This is the turning surface of a conveyor roller that carries food cartons and totes. The plant makes 12,000 rollers a year.

- A bought bearing sits in each end. The bearings' flanges, 41 mm across, are 393.2 mm apart face to face, and the part fills that length.
- Each bearing's skirt is 37.6 mm across and 14 mm long, with crush ribs that grip any bore from 37.65 to 38.55 mm. Next to the flange it has a neck that tapers in by 0.8 mm over 3 mm.
- The bearings must not work loose endwise.
- The ball rows are 5 mm inside each end.
- The roller's radius must be at least 20 mm to stand above the frame.
- Load: 445 N at one point near the middle, with less than 0.5 mm of bending.
- Daily washdown at 60 °C, direct contact with packaging, no coating. Two people lift twenty rollers with their frame, so mass counts.

Stock welded 304 tube, 41.3 mm outside with a 1.6 mm wall, has a nominal bore of 38.1 mm, in the middle of what the bearing's ribs can grip. The bore can stay as it comes, so the tube is sawn to 393.2 mm, deburred and polished, with no boring.

The thin wall is enough. With 445 N at the middle of a 383 mm span, the stress is 42.6 N m over 1,907 mm³, or 22 MPa, and the tube bends less than 0.1 mm. A 3 mm wall would add about half a kilogram to each roller for nothing.

Ribs alone could creep out of a bore at the wide end of its tolerance. The last 3 mm of each end is therefore rolled inward by 0.8 mm, into the bearing's neck, once the bearing is home. This locks it endwise and brings the tube's cut edge in behind the flange.

The part in build123d (millimetres):

```python
"""Roller tube."""

from build123d import *

BETWEEN = 406.4  # clear width between the webs
TUBE_D = 41.3  # 1 5/8 in
TUBE_WALL = 1.6  # 16 gauge
END_PLAY, NOSE = 1.6, 5  # web to bearing nose (1/16 in), nose to tube end
TUBE_L = BETWEEN - 2 * (END_PLAY + NOSE)
TUBE_BORE = TUBE_D - 2 * TUBE_WALL
CRIMP, CRIMP_L = 0.8, 3  # each end is rolled into a neck behind the bearing's flange

end, outside, inside = TUBE_L / 2, TUBE_D / 2, TUBE_BORE / 2
with BuildPart() as tube:
    with BuildSketch(Plane.XZ):
        Polygon((outside, 0), (outside, end - CRIMP_L), (outside - CRIMP, end),
                (inside - CRIMP, end), (inside, end - CRIMP_L), (inside, 0), align=None)
        mirror(about=Plane.XZ)
    revolve(axis=Axis.Z)

result = tube.part
```
